The lid closes the top of a floor-standing 48 V battery case and ties its four sides together there. It drops in between side walls 213 mm apart and end panels 714 apart, flush with their upper edges.

All screws enter from outside, 9.5 below the top; nobody can reach inside by then. Measured from the lid's middle:

- through each wall: M5 at 0, ±171, ±256 and ±342
- through each end panel: M5 at ±70, M4 at 0

The two outermost M5 at each end of a wall also hold a lifting eye, which may pull 755 N, with a factor of 4.

The walls' end flanges stop 20.5 below the top. Along the middle, screw heads on the cover underneath come to 2.25 below it.

Rooms are dry, up to 40 °C. The complete battery may weigh 150 kg. We build 300 a year.

The lid must bring its own threads, drop in easily and stay clear of screw heads 2.25 mm below the top. I make it a tray of 1.5 mm galvanised DX51D, lasered and bent, with its flanges down.

It measures 212.5 × 713.5, which leaves 0.25 a side. The top stays flat, 0.75 above the screw heads, so its stiffness comes from the flanges. They are 20 deep and end 0.5 above those of the walls.

Holes of 6.4 and 5.4 take pressed-in M5 and M4 nuts. An M5 nut is 8.7 across, so at 9.5 from the top it sits on flat metal, 2.1 clear of the bend and 6.1 from the edge. An eye's load is shared by two of them.

Square reliefs, 4 mm in from each side, free the corners for bending.

The lid weighs about 0.18 m² × 1.5 mm × 7.85 = 2.1 kg. Sheet of 3 mm would double that.

The model, in CadQuery:

```python
"""Lid, drawn upside down, with its flanges up. Origin: middle of the top's outer face."""

import cadquery as cq

WIDTH = 216
DEPTH = 718
SHEET = 1.5  # thickness of lid and walls; the lid's inside bend radius is the same
PANEL = 2
FLANGE = 20
INNER_X = WIDTH / 2 - SHEET
MID_Y = DEPTH / 2
SCREW_EDGE, SCREW_PITCH = 9.5, 171  # screw rows: from a tray's outer face, and along the side
SIDE_SCREWS_Y = [MID_Y + SCREW_PITCH * k for k in range(-2, 3)]
END_SCREWS_X = (-70, 0, 70)
LID_END_SCREWS = dict(zip(END_SCREWS_X, (5, 4, 5)))
BEND_ZONE, RELIEF = 2 * SHEET, 4  # how far a bend, and the relief at its end, reach in from a flange's outer face
LID_PLAY = 0.25  # a side
CLINCH = {3: (4.2, 6.3, 1.5), 4: (5.4, 7.9, 2), 5: (6.4, 8.7, 2), 6: (8.7, 11, 4)}  # hole, body, height
EYE_SCREWS = 86
EYES_Y = (SIDE_SCREWS_Y[0] + EYE_SCREWS / 2, SIDE_SCREWS_Y[-1] - EYE_SCREWS / 2)
EYE_SCREWS_Y = [y + side * EYE_SCREWS / 2 for y in EYES_Y for side in (-1, 1)]
LID_SCREWS_Y = sorted(SIDE_SCREWS_Y[1:-1] + EYE_SCREWS_Y)


def folded(plane, x, t, r):
    """The section of a sheet t thick, bent up into a flange at -x and x, with outside radius r."""
    return (
        cq.Workplane(plane)
        .moveTo(-x, FLANGE)
        .lineTo(-x, r)
        .tangentArcPoint((r, -r))
        .lineTo(x - r, 0)
        .tangentArcPoint((r, r))
        .lineTo(x, FLANGE)
        .lineTo(x - t, FLANGE)
        .lineTo(x - t, r)
        .tangentArcPoint((t - r, t - r))
        .lineTo(r - x, t)
        .tangentArcPoint((t - r, r - t))
        .lineTo(t - x, FLANGE)
        .close()
    )


thread = 5

side, end = INNER_X - LID_PLAY, MID_Y - PANEL - LID_PLAY

side_holes = (
    cq.Workplane("YZ")
    .pushPoints([(y - MID_Y, SCREW_EDGE) for y in LID_SCREWS_Y])
    .circle(CLINCH[thread][0] / 2)
    .extrude(side, both=True)
)

# reliefs at the box corners
reliefs = (
    cq.Workplane("XY")
    .rarray(2 * side, 2 * end, 2, 2)
    .rect(2 * RELIEF, 2 * RELIEF)
    .extrude(FLANGE)
    .edges("|Z")
    .fillet(SHEET / 2)
)

result = (
    folded("XZ", side, SHEET, BEND_ZONE)
    .extrude(end - BEND_ZONE, both=True)
    .cut(side_holes)
    .union(folded("YZ", end, SHEET, BEND_ZONE).extrude(side - BEND_ZONE, both=True))
    .cut(reliefs)
)

for x, d in LID_END_SCREWS.items():
    result = result.cut(
        cq.Workplane("XZ").center(x, SCREW_EDGE).circle(CLINCH[d][0] / 2).extrude(MID_Y, both=True)
    )
```
